This panel closes the rear of a narrow wooden wall case and carries the instrument's fittings. 300 a year. Datum: middle of the case's foot; x to the right, y up.

- The four walls leave a rebated opening, x ±69, y 6 to 1,004, 6 mm deep, with a ledge 6 mm wide all round in front of the panel. Nothing may stand proud behind.
- The rebates have holes for 1 mm panel pins at x ±66, y 55, 235, 415, 595, 775 and 955, and at x ±30, y 9 and 1,001.
- From the front: 2 mm wood screws at x -33 and -2, y 251 and 585; a 2.5 mm one at (7.25, 63.5); 3 mm press-in pins at (15, 782) and (15, 815).
- At (27.5, 790): an M3 insert, 6 long, 5 over its knurl, with an 8 × 1 flange; a clamp screw pulls it forward.
- At (-59, 100): a 3 mm wall screw passes through.
- Carries 100 N from the case's floor to its top. Humidity 30 to 70 %.

The panel must tie floor to top and stay flat through the seasons. A solid board 138 mm wide would move by a millimetre or two across the grain and strain a joint glued all round. Plywood hardly moves, so I glue its whole edge as well as pinning it. The glue at the top then carries 100 / (5.7 × 137) = 0.13 MPa.

It is routed from 6 mm sheet, flush with the rebate, at 137.4 × 997.4 mm, which leaves 0.3 mm all round.

The holes follow their fittings. Wood screws get pilots of 0.7 of their diameter, 1.4 and 1.75 mm. The 3 mm pins press into 2.8, and the insert's knurl into 4.8. Panel pins get 0.8, and the wall screw passes freely through 3.5.

The insert goes in from behind. Its flange sits in a seat 8.5 across and 1 deep, so the clamp screw pulls it against wood and the back still lies flat on the wall.

The model, in FreeCAD:

```python
"""Back."""

from math import cos, hypot, radians, sin
import FreeCAD as App
import Part
from FreeCAD import Vector

HEIGHT = 1010
WIDTH = 150
WALL = 12
REBATE = 6
END_LENGTH = WIDTH - 2 * (WALL - REBATE)
FIT = 0.6  # the back is cut this much under its room
BACK_T, BACK_WIDTH, BACK_HEIGHT = 6, END_LENGTH - FIT, HEIGHT - 2 * (WALL - REBATE) - FIT
SIDE_PINS, END_PINS = range(-450, 451, 180), (-30, 30)  # panel pins, from the middle of each edge
PIN_PILOT = 0.8
PIN_INSET = WALL - REBATE / 2
BACK_PINS = ([(side * (WIDTH / 2 - PIN_INSET), HEIGHT / 2 + y) for side in (-1, 1) for y in SIDE_PINS]
             + [(x, z) for z in (HEIGHT - PIN_INSET, PIN_INSET) for x in END_PINS])
STEADY, STEADY_HOLE = (-59, 100), 3.5  # for a 3 mm wall screw that keeps the case plumb when its door is open
PILOT = 1.4
SHEET_T = 1
FACE = BACK_T + SHEET_T
TUBE_D, TUBE_OUT = 7, FACE + 8
TUBE_X = -2
BEND_Z = 59
CISTERN_X, CISTERN_OUT = 16.5, 20
BEND_R = hypot(CISTERN_X - TUBE_X, CISTERN_OUT - TUBE_OUT) / 2
THERMO_X = -33
SEAT_X, SEAT_OUT = (TUBE_X + CISTERN_X) / 2, (TUBE_OUT + CISTERN_OUT) / 2
SEAT_R = 4.5
PAD_T = 1
SEAT_REAR = 45
SEAT_Z = BEND_Z - BEND_R - TUBE_D / 2 + SEAT_R
REST_T = 1.5
REST_R = 2
REST_FOOT = 15
REST_RAMP = (SEAT_OUT - FACE - REST_T - REST_R - (SEAT_R + PAD_T - REST_R) * cos(radians(SEAT_REAR))) / sin(radians(SEAT_REAR))
REST_TOP = SEAT_Z + REST_FOOT + REST_RAMP * cos(radians(SEAT_REAR)) - (SEAT_R + PAD_T - REST_R) * sin(radians(SEAT_REAR))
REST_PILOT = 1.75
REST_EDGE = 4
REST_SCREW = (SEAT_X, REST_TOP - REST_EDGE)
PLATE_X = 19
SLOT_X = 8.5
GROOVE_X = -4
KNOB_X, KNOB_Z = PLATE_X + SLOT_X, 790
GUIDE_HOLE = 2.8
GUIDES = [(PLATE_X + GROOVE_X, KNOB_Z + rise) for rise in (-8, 25)]
INSERT_HOLE = 4.8
INSERT_SEAT = 8.5
INSERT_FLANGE_T = 1
CLIPS = [(x, z) for x in (THERMO_X, TUBE_X) for z in (251, 585)]


def drills(points, diameter, depth=BACK_T):
    return [Part.makeCylinder(diameter / 2, depth, Vector(x, y, 0)) for x, y in points]


back = Part.makeBox(BACK_WIDTH, BACK_HEIGHT, BACK_T, Vector(-BACK_WIDTH / 2, (HEIGHT - BACK_HEIGHT) / 2, 0))
back = back.cut(
    drills(CLIPS, PILOT)
    + drills(BACK_PINS, PIN_PILOT)
    + drills(GUIDES, GUIDE_HOLE)
    + drills([(KNOB_X, KNOB_Z)], INSERT_HOLE)
    + drills([(KNOB_X, KNOB_Z)], INSERT_SEAT, INSERT_FLANGE_T)
    + drills([REST_SCREW], REST_PILOT)
    + drills([STEADY], STEADY_HOLE)
)

result = back
Part.show(result)
```
